- Keeps a flat brake slide down on the lifting table of a laboratory robot. The slide is 5 mm thick and moves 10 mm along y.
- Datum: centre of a rail carriage on the table, level with the tops of the slide's guides; x along the rail, y back, z up.
- Guides: 12 x 10 mm, at x ±44, y ±33, each with an M3 thread.
- Carriage: 58.8 x 32 mm, standing through this level.
- Rail: 15 mm wide, crosses the whole table with its underside at z 0.6.
- Post: 12 mm across, at x 0, y 30 only.
- Table arms: 125 mm apart. Moving slider: underside at z 10.6.
- In front of the rail, the slide lies under the keepers only beyond x ±31.
- Worst load: 30 N lifting the pulled-out handle at y −95, while the slide's heel bears on the table at y 50.
- Wiped with ethanol. Two per robot, 800 a year.

The rail passes only 0.6 mm above the guides, so no single plate can span the table. I use two, one on each side of the rail and 1.5 mm clear of it. They are the same part turned half a turn. The 13 mm hole clears the post in the rear one and stays empty in the front one.

A notch 62 mm wide and 8 mm deep goes round half the carriage, with 1.6 mm free at its ends and 1 mm at its side. The 122 mm length leaves 1.5 mm to each arm.

Lifting the handle loads the front plate's edge with about 30 × 145 / 95 = 46 N, shared by two screws 12 mm behind that edge. Even if only 10 mm of width at each screw carried it, 2 mm sheet would see 23 × 12 / (10 × 2² / 6) = 41 MPa. Stainless 304 needs no coating, and the laser cuts the whole part.

The model, in CadQuery:

```python
"""Keeper plate."""

import cadquery as cq

SIDES = (-1, 1)
CLEARANCE = {3: 3.4, 4: 4.5, 5: 5.5}
AXIS_Y = -58
DETENT_Y = -28
THICKNESS = 2

LID_SCREWS = [(a * 44, 33) for a in SIDES]

notch = (
    cq.Workplane("XY")
    .box(62, 17, THICKNESS, centered=(True, False, False))
    .edges("|Z")
    .fillet(1)
)

plate = (
    cq.Workplane("XY", origin=(0, 9, 0))
    .box(122, 36, THICKNESS, centered=(True, False, False))
    .edges("|Z")
    .fillet(2)
    .cut(notch)
    .copyWorkplane(cq.Workplane("XY"))
    .moveTo(0, DETENT_Y - AXIS_Y)
    .circle(13 / 2)
    .cutBlind(THICKNESS)
    .copyWorkplane(cq.Workplane("XY"))
    .pushPoints(LID_SCREWS)
    .circle(CLEARANCE[3] / 2)
    .cutBlind(THICKNESS)
)

result = plate
```
